- Job: the rear half of a toy's D-shaped handle. It guides a trigger and holds the wrist tube.
- Datum: x = 0 on the stem's axis, y = 0 on the joint with the front half, z = 0 under the grip.
- Front half: same outline, with a lip 0.5 thick and 1 high inside its edge. Its screw bosses end at y = 0, at (±33, 10.5), (±34.5, 74) and (±7.3, 123.5). Screws are 2.6 x 8, driven from behind, heads 4.9 across.
- Trigger: 59 wide, lower edge at z = 36.5, sliding 15 down. Tabs 5 x 5 at z = 47 lead to shoes inside the handle, from x = 31.95 to 41.05 each side and z = 29 to 65 when released. The shoes taper to x = 39.05 to 41.05 at their upper and lower ends. The tabs stop the trigger at both ends.
- Stem: 3.6 diameter, running up from the trigger.
- Tube: 27.2 x 16.8, corners of 2, from z = 109.5 upward. Two holes of 7.5 run through its front and back walls at (±7.3, 123.5), for the screw bosses and columns. The toy's hand starts at z = 132.
- Load: half of a 67 N squeeze. Children hold it, indoors.
- 200,000 a year.

The shoes set the width. With 0.25 mm of play and a 1.2 mm wall outside them, the handle comes to 85 mm. The window is 61 mm wide, 1 mm clear of the trigger on each side, and its lower edge at z = 21 stays 0.5 mm below the trigger at full stroke.

I mould the shell in PP with 1 degree of draft, opening at the joint plane. The tab slots are cut half into each shell at that plane, so they need no slide. They are 20 mm long for a 5 mm tab, which makes their ends the stops at 15 mm.

Six columns of 7.3 mm meet the front bosses. Each has a 5.5 mm well that hides the screw's head and a 1.2 mm floor under it, so 6.8 mm of the screw reaches the front half. The collar's two columns pass through the tube's 7.5 mm holes and pin it: draft widens them to 7.59 mm at the tube's back face, a press of 0.05 mm a side.

A rib at z = 111 and the collar's end wall cradle the tube. Both openings are 0.05 mm a side smaller than the tube, so it can't rattle. A rebate along the edge takes the front half's lip.

The model, in CadQuery:

```python
"""Rear handle shell."""

import math
import cadquery as cq

WALL, DRAFT, EDGE = 1.2, 1, 2.5  # wall, draft in degrees, radius of the outer edges
LIP, LIP_HIGH, LIP_PLAY = 0.5, 1, 0.1  # locating lip of the front shells
RIB, PLAY = 1, 0.25  # inner ribs; running play a side
BEYOND = 25  # further from the parting than any shell reaches
CLEAR_D = 2.9
WELL_D = 5.5
COLUMN_D = 7.3
HANDLE_WIDE, HANDLE_DEEP, HEEL_R = 85, 18, 8
SHOULDER_Z, SHOULDER_SLOPE, SHOULDER_R = 79, 24, 3
WINDOW_WIDE, WINDOW_Z, WINDOW_SHOULDER_Z, WINDOW_TOP, WINDOW_R = 61, 21, 69, 78, 4  # the corners clear the trigger's for the whole stroke
GUIDE_WIDE, GUIDE_DEEP, GUIDE_Z = 18, 12, 76  # boss where the stem enters
COLLAR_WIDE, COLLAR_DEEP, COLLAR_TOP = 30.6, 22, 130.5
RAMP_Z, RAMP_DROP = (79.5, 92), 2.3  # the collar's face runs out into the frame's
CUFF_R = 0.8  # upper end of the collar
BAND_Z, BAND_WIDE, BAND_PROUD = (95, 109, 124), 4.5, 0.5
FRAME_SCREWS = [(-33, 10.5), (33, 10.5), (-34.5, 74), (34.5, 74)]
STROKE, OVERTRAVEL = 13, 2  # the trigger closes the toy's hand over the first length; the second, up to the stop, takes up play and tightens the grip
TRAVEL = STROKE + OVERTRAVEL
TAB_Z = 47
TAB_HIGH = 5
TAB_THICK = 5
STEM_D, STEM_PLAY = 3.6, 0.8  # the shoes guide the trigger, and the stem runs free in the handle
TUBE_WIDE = 27.2
TUBE_DEEP = 16.8
TUBE_R = 2
TUBE_PINCH, CRADLE_Z = 0.05, 111  # each cradle is so much a side smaller than the tube; the lower is a rib, the upper the collar's end wall
TUBE_Z = 109.5
TUBE_HOLE_X = 7.3
COLLAR_SCREWS = [(s * TUBE_HOLE_X, 123.5) for s in (-1, 1)]  # the screws stand near the mouths, where a knock pries the shells apart


def tan(degrees):
    return math.tan(math.radians(degrees))


def rounded_polygon(corners):
    """A wire on the parting plane through corners (x, z, radius)."""
    wire = cq.Wire.makePolygon([cq.Vector(x, 0, z) for x, z, _ in corners], close=True)
    for x, z, radius in corners:
        if radius:
            corner = cq.Vector(x, 0, z)
            nearest = min(wire.Vertices(), key=lambda v: (v.Center() - corner).Length)
            wire = wire.fillet2D(radius, [nearest])
    return wire


def mirrored(corners):
    """The corners of a right half, followed by those of the left one."""
    return corners + [(-x, *rest) for x, *rest in reversed(corners)]


def panel(wide, z0, z1):
    """A rectangle from z0 to z1, as seen from the front (-y)."""
    return rounded_polygon(mirrored([(wide / 2, z0, 0), (wide / 2, z1, 0)]))


def slab(plan, deep, angle=DRAFT):
    """The plan, drawn from the parting toward the rear with draft."""
    return cq.Workplane("ZX").newObject([plan]).toPending().extrude(deep, taper=angle)


def post(diameter, places, y=0):
    """Round posts at places (x, z) that have this diameter at y and widen toward the rear."""
    r = diameter / 2
    return cq.Workplane("XY").newObject(
        [
            cq.Solid.makeCone(r, r + BEYOND * tan(DRAFT), BEYOND, cq.Vector(x, y, z), cq.Vector(0, 1, 0))
            for x, z in places
        ]
    )


def tube_mouth(z0, z1):
    """The opening in a wall or rib that cradles the wrist tube; its sides have the shells' draft."""
    wide, deep = TUBE_WIDE / 2 - TUBE_PINCH, TUBE_DEEP / 2 - TUBE_PINCH
    narrow = wide - deep * tan(DRAFT)
    return (
        cq.Workplane("XY", origin=(0, 0, z0))
        .polyline(mirrored([(narrow, -deep), (wide, 0), (narrow, deep)]))
        .close()
        .extrude(z1 - z0)
        .edges("|Z")
        .filter(lambda e: abs(e.Center().y) > 1)
        .fillet(TUBE_R - TUBE_PINCH)
    )


def frame(deep, inset=0, angle=DRAFT):
    half, window = HANDLE_WIDE / 2, WINDOW_WIDE / 2
    neck = COLLAR_WIDE / 2 - 2 * EDGE
    ridge = window - (WINDOW_TOP - WINDOW_SHOULDER_Z) / tan(SHOULDER_SLOPE)
    outer = rounded_polygon(mirrored([(half, 0, HEEL_R), (half, SHOULDER_Z, SHOULDER_R), (neck, SHOULDER_Z + (half - neck) * tan(SHOULDER_SLOPE), SHOULDER_R)]))
    inner = rounded_polygon(mirrored([(window, WINDOW_Z, WINDOW_R), (window, WINDOW_SHOULDER_Z, WINDOW_R), (ridge, WINDOW_TOP, WINDOW_R)]))
    if inset:
        outer = outer.offset2D(-inset)[0]
        inner = inner.offset2D(inset)[0]
    return slab(outer, deep, angle).cut(slab(inner, deep + 1, -angle))


def collar_plan(inset):
    return panel(COLLAR_WIDE - 2 * inset, RAMP_Z[0] + inset, COLLAR_TOP - inset)


def handle_plate(inset, deep):
    """The plan of the whole handle, drawn straight from the parting."""
    return frame(deep, inset, 0).union(slab(collar_plan(inset), deep, 0))


def collar_body(inset):
    deep = COLLAR_DEEP / 2 - inset
    low = RAMP_Z[1] - 2 * (RAMP_Z[1] - RAMP_Z[0])
    above_ramp = (
        cq.Workplane("YZ")
        .polyline([(deep, RAMP_Z[1]), (deep - 2 * RAMP_DROP, low), (deep + 1, low), (deep + 1, RAMP_Z[1])])
        .close()
        .extrude(BEYOND, both=True)
    )
    collar = (
        slab(collar_plan(inset), deep)
        .cut(above_ramp)
        .edges()
        .filter(lambda e: abs(e.Center().x) > 1 and e.Center().y > deep - EDGE)
        .fillet(EDGE - inset)
    )
    if not inset:
        collar = collar.faces(">Z").edges().filter(lambda e: e.Center().y > 1).fillet(CUFF_R)
    return collar


def handle_body(inset=0):
    """The rear half of the handle as a solid, inset from its outer faces."""
    return (
        frame(HANDLE_DEEP / 2 - inset, inset)
        .faces(">Y")
        .edges()
        .fillet(EDGE - inset)
        .union(collar_body(inset))
    )


def band(z):
    return (
        slab(panel(COLLAR_WIDE + 2 * BAND_PROUD, z - BAND_WIDE / 2, z + BAND_WIDE / 2), COLLAR_DEEP / 2 + BAND_PROUD)
        .edges()
        .filter(lambda e: e.Center().y > 1 and abs(e.Center().z - z) < 1)
        .fillet(EDGE + BAND_PROUD)
        .edges()
        .filter(lambda e: e.Center().y > 1 and abs(e.Center().z - z) > 1)
        .fillet(BAND_PROUD - 0.1)
    )


screws = FRAME_SCREWS + COLLAR_SCREWS

# the room inside, less the rib that cradles the tube and the screws' columns
rib_y, rib_grows = 2 * LIP_HIGH, BEYOND * tan(DRAFT / 2)
cradle = (
    cq.Workplane("YZ")
    .polyline(
        [
            (rib_y, CRADLE_Z),
            (rib_y + BEYOND, CRADLE_Z - rib_grows),
            (rib_y + BEYOND, CRADLE_Z + RIB + rib_grows),
            (rib_y, CRADLE_Z + RIB),
        ]
    )
    .close()
    .extrude(COLLAR_WIDE / 2, both=True)
)
room = handle_body(WALL).cut(cradle).cut(post(COLUMN_D, screws))

guide = (
    slab(rounded_polygon(mirrored([(GUIDE_WIDE / 2, GUIDE_Z, WALL), (GUIDE_WIDE / 2, WINDOW_TOP + WALL / 2, 0)])), GUIDE_DEEP / 2)
    .faces(">Y")
    .edges()
    .fillet(1)
)

shell = handle_body()
for z in BAND_Z:
    shell = shell.union(band(z))
shell = shell.union(guide).cut(room)

# the rebate for the lip of the front shell
seam_deep = LIP_HIGH + LIP_PLAY
seam = handle_plate(WALL - LIP - LIP_PLAY, seam_deep).cut(handle_plate(WALL + LIP_PLAY, seam_deep))
shell = shell.cut(seam)

# slots for the trigger's tabs, whose ends are its stops; the holes for stem and wrist tube
slots = (
    cq.Workplane("XY", origin=(0, 0, TAB_Z - TAB_HIGH / 2 - TRAVEL))
    .pushPoints([(s * (WINDOW_WIDE + WALL) / 2, 0) for s in (-1, 1)])
    .rect(2 * WALL, TAB_THICK + 2 * PLAY)
    .extrude(TAB_HIGH + TRAVEL)
)
stem_hole = (
    cq.Workplane("XY", origin=(0, 0, GUIDE_Z - 1))
    .circle(STEM_D / 2 + STEM_PLAY)
    .extrude(RAMP_Z[0] + 2 * WALL - (GUIDE_Z - 1))
)
shell = (
    shell.cut(slots)
    .cut(stem_hole)
    .cut(tube_mouth(TUBE_Z, CRADLE_Z + 2 * RIB))
    .cut(tube_mouth(COLLAR_TOP - WALL - 0.5, COLLAR_TOP + 1))
)

# the well for each screw's head, and the hole through its floor
clearance = cq.Workplane("ZX").pushPoints([(z, x) for x, z in screws]).circle(CLEAR_D / 2).extrude(WALL)
shell = shell.cut(post(WELL_D, screws, WALL)).cut(clearance)

result = shell
```
